Printed plastic covers close the wheels of a tracked robot, under the heads of the M5 screws that also hold each nylon wheel together. The screws are tightened to 1.5 N m, and the plastic must not carry their clamp, or it creeps and they come loose. This part carries the force from head to wheel. Taking the cover's back as zero, its boss rises 5.8 mm and has a 7.2 mm hole. The nylon lies 1.5 mm below the back and is flat for 16 mm across; keep its pressure under 20 MPa. The screw head is 8.5 mm wide. The part should come off with the cover. Mud and water reach it. Yearly need: 1,080.

The screw pulls with about 1,500 / (0.2 x 5) = 1,500 N. A plain tube of 7 mm with a 5.5 mm bore would press that onto 15 mm² of nylon, about 100 MPa. A flange of 14 mm spreads it over 130 mm², or 12 MPa.

The flange is 1.5 mm thick and fills the space behind the cover. The 7 mm shank slides into the boss with 0.2 mm of play, which leaves room for adhesive, so sleeve and cover stay together. It rises 6 mm, 0.2 mm above the boss. The head therefore lands on steel, yet overlaps the plastic and keeps the cover on.

At 1,080 a year this is bar work: turned, drilled and parted off in 303, which cuts freely and resists rust. A slight taper at the tip helps it into the hole.

The model, in FreeCAD:

```python
"""Wheel sleeve."""

import FreeCAD as App
import Part
from FreeCAD import Vector

CLEAR = {3: 3.4, 4: 4.5, 5: 5.5, 6: 6.6, 8: 9}  # ISO 273
LEAD = 0.5  # length of the taper at the shank's tip
BIG = (95, 60, 70, 5)
SLEEVES = {5: (7, 14), 4: (6, 11)}
SLEEVE_FLANGE = 1.5
COVER_BOSS = 6


def half_section(points):
    """Radius and height, to revolve about z."""
    corners = [Vector(r, 0, z) for r, z in points]
    return Part.Face(Part.makePolygon(corners + corners[:1]))


screw = BIG[3]

shank, flange, bore = SLEEVES[screw][0] / 2, SLEEVES[screw][1] / 2, CLEAR[screw] / 2
sleeve = half_section([
    (bore, -SLEEVE_FLANGE),
    (flange, -SLEEVE_FLANGE),
    (flange, 0),
    (shank, 0),
    (shank, COVER_BOSS - LEAD),
    (shank - 0.1, COVER_BOSS),
    (bore, COVER_BOSS),
]).revolve(Vector(0, 0, 0), Vector(0, 0, 1), 360)

result = sleeve
Part.show(result)
```
